A brass-bodied hose valve is closed at its inlet by this piece, which also joins it to the water pipe. Count from the shoulder that bears on the body's end face, which is 23 mm across. Inward, the body has an M20 × 1 thread 8.3 mm deep, which anaerobic sealant seals and locks at assembly. A ring seat 15.6 mm across and 2 mm thick must be carried with its back 4.7 mm inside the shoulder, facing the valve's ball. Outward, 1/2 in PEX tube goes on with a crimp ring to ASTM F1807, 12.0 mm over the ribs. The waterway is 9 mm. The pipe carries the whole valve through this piece, and a 100 N tug on the hose acts 34.7 mm inward of the shoulder. It is tightened with a spanner, holds 14 bar, and 200,000 are needed yearly.

The piece is a forging in lead-free brass C46500 with its hexagon formed, then turned from both ends. The hexagon is 15 mm across flats, and a 22.6 mm flange behind it bears on the body's end face.

The thread runs to a nose 6.7 mm inside the shoulder. A pocket there, 15.5 mm across and 2 mm deep, grips the seat and puts its back at 4.7 mm. A relief 1.6 mm wide behind the thread lets the shoulder seat fully.

The barb has three ribs of 12.0 mm on an 11.3 mm root. Each slopes gently toward the tip, so the tube slides on, and more steeply toward the hexagon, so it resists pulling off.

The root is the weakest section, with 1.15 mm of wall. Taking the tug's full lever to the barb's tip, 100 × 58.7 / 84.7 mm³ = 69 MPa, under half of what forged brass yields at.

The brass is lead-free because people do drink from hoses. US law allows drinking-water plumbing an average of 0.25% lead over its wetted surface. CW617N, a common forging brass, holds about 2%, eight times that; C46500 holds at most 0.2%. With so little lead its chips are longer, so it turns more slowly. The average counts the whole valve, so the designers of the body, ball and stem are asked for brass with at most 0.25% lead too.

CAD program (CadQuery, mm):

```python
"""Inlet adapter, forged in lead-free brass C46500."""

import cadquery as cq
from math import cos, radians, tan

BORE = 9  # the clear waterway
POCKET_D, POCKET_X, POCKET_RIM = 15.5, 8.3, 6.3
BARREL_END = 13
JOINT_D = 20
FLANGE_D, FLANGE_RIM, FLANGE_CONE = 22.6, 1.2, 10
HEX_AF = 15
HEX_R = 1
HEX_END = 6.3
BARB_ROOT, RIB_D, BARB_END = 11.3, 12, 24
RIBS, RIB_FIRST, RIB_PITCH, RIB_BACK, RIB_CREST, RIB_RAMP = 3, 12.3, 4.8, 0.5, 0.8, 0.8
NOSE = POCKET_RIM - BARREL_END
RELIEF_W, RELIEF_DEPTH, THREAD_EDGE = 1.6, 0.7, 0.7  # behind the fine thread


def turned(*outline):
    """A round solid from its (radius, height) corners."""
    return cq.Workplane("XZ").polyline(outline).close().revolve(360, (0, 0), (0, 1))


def fine_thread(d, tip):
    """Outline of a fine male thread from its tip to the shoulder at 0, with lead-in and relief."""
    r = d / 2
    return [(r - THREAD_EDGE, tip), (r, tip + THREAD_EDGE), (r, -RELIEF_W), (r - RELIEF_DEPTH, -RELIEF_W), (r - RELIEF_DEPTH, 0)]


def barb():
    """Outline of the ribbed barb, from the hexagon to the tip."""
    rib = [(BARB_ROOT / 2, 0), (RIB_D / 2, RIB_BACK), (RIB_D / 2, RIB_BACK + RIB_CREST), (BARB_ROOT / 2, RIB_BACK + RIB_CREST + RIB_RAMP)]
    return [(BARB_ROOT / 2, HEX_END), *((r, RIB_FIRST + k * RIB_PITCH + z) for k in range(RIBS) for r, z in rib)]


def adapter_head():
    """The forged flange and hexagon."""
    slope = tan(radians(FLANGE_CONE))
    flange = turned((0, 0), (FLANGE_D / 2, 0), (FLANGE_D / 2, FLANGE_RIM), (0, FLANGE_RIM + FLANGE_D / 2 * slope))
    hexagon = cq.Workplane("XY").polygon(6, HEX_AF / cos(radians(30))).extrude(HEX_END).edges("|Z").fillet(HEX_R)
    # the foot of the hexagon, where it meets the flange's cone
    reach = JOINT_D / 2
    foot = cq.selectors.BoxSelector((-reach, -reach, FLANGE_RIM), (reach, reach, HEX_END / 2), boundingbox=True)
    return hexagon.union(flange).edges(foot).fillet(HEX_R)


head, spigot, tail = adapter_head(), turned((0, NOSE), *fine_thread(JOINT_D, NOSE), (0, 0)), turned((0, HEX_END), *barb(), (0, BARB_END))
nose = cq.Workplane("XY", origin=(0, 0, NOSE))

result = (
    head.union(spigot)
    .union(tail)
    .cut(nose.circle(BORE / 2).extrude(BARB_END - NOSE))
    .cut(nose.circle(POCKET_D / 2).extrude(POCKET_X - POCKET_RIM))  # seat pocket
)
```
